A generator's resin stator is screwed to an iron wheel, and resin creeps under a tight screw. A sleeve cast into each screw hole has to take the clamping force instead.

- Stator: faces 22 mm apart. The iron wheel seats on one; on the other lies a washer 16 mm across with an 8.4 mm hole.
- Screw: M8, passing through freely, with a clamping force of up to 15 kN.
- Side load from braking: 800 N m over nine screws at radius 156 mm, or 570 N each.
- Coil copper starts 20 mm from the screw's axis, at up to 600 V. The sleeve is earthed and needs at least 5 mm of resin round it.
- It must not work loose along its axis while the screw is out.
- Damp outdoor air for 20 years.
- Number needed: 2,700 a year.

The force must run from washer to wheel through metal alone, so the sleeve is exactly as long as the stator is thick, 22 mm, and both ends are faced.

Its outside is 16 mm, the same as the washer, which therefore doesn't press on resin. The 9 mm bore clears the M8 screw. About 12 mm of resin remains between the sleeve and the coils.

A groove round the middle, 4 mm wide and 1 mm deep, fills with resin and keys the sleeve endwise. It is also the weakest section: 15,000 N on a ring of 14 by 9 mm, or 90 mm², gives 166 MPa. Annealed 316 yields at about 205 MPa.

Stainless steel needs no coating whose thickness would upset the length. The shape is round throughout, so it is drilled, grooved and parted from bright bar.

The part in OpenSCAD (millimetres):

```openscad
// Stator sleeve. Cast in: it takes the screw's clamping force off the resin.

$fn = 96;

STATOR_T = 22;
STATOR_SLEEVE_D = 16;
CLEAR_8 = 9;  // clearance hole of an M8 screw

r = STATOR_SLEEVE_D / 2;
bore = CLEAR_8 / 2;
groove = STATOR_T / 2 - 2;

// Half the section of a round piece, as [radius, z].
rotate_extrude()
    polygon([
        [bore, 0],
        [r, 0],
        [r, groove],
        [r - 1, groove],
        [r - 1, groove + 4],
        [r, groove + 4],
        [r, STATOR_T],
        [bore, STATOR_T]
    ]);
```
